The grip of a cart's push handle: a straight bar across the end of the cart, held near both ends.

- Two steel brackets, 2.66 mm thick, hold it. Their outer faces are 572 mm apart.
- Each has a round saddle of 22.5 mm, open on one side by 20.4 mm, so the bar goes in endways. It is then welded to the saddles and powder coated.
- The ends are closed with bought push-in plugs, made for 22 mm tube with a wall of 1 to 2 mm.
- The cart's end is 666 mm wide; the bar must not stick out past it.
- Load: 250 N anywhere, in any direction.
- 600 a year.

Saddles and plugs call for 22 mm tube, which leaves wall and length to choose. With 250 N at mid-span, treated as simply supported, the moment is 250 × 572 / 4 = 36 N·m. A 1.5 mm wall has a section modulus of 464 mm³, so the stress is 77 MPa, a third of S235's yield. It also sits in the middle of the plugs' range.

The length is 604 mm. That leaves 16 mm outside each bracket, room for a weld round the saddle, and stays 31 mm inside the cart's end on each side.

S235 welds without fuss. The tube is sawn square and deburred so the plugs seat flat, and needs no bending or drilling.

CAD program (FreeCAD, mm):

```python
"""Handle tube."""

import FreeCAD as App
import Part
from FreeCAD import Vector

TUBE_D, TUBE_WALL, TUBE_L = 22, 1.5, 604

base = Vector(0, 0, -TUBE_L / 2)
outer = Part.makeCylinder(TUBE_D / 2, TUBE_L, base)
bore = Part.makeCylinder(TUBE_D / 2 - TUBE_WALL, TUBE_L, base)
tube = outer.cut(bore)

result = tube
Part.show(result)
```
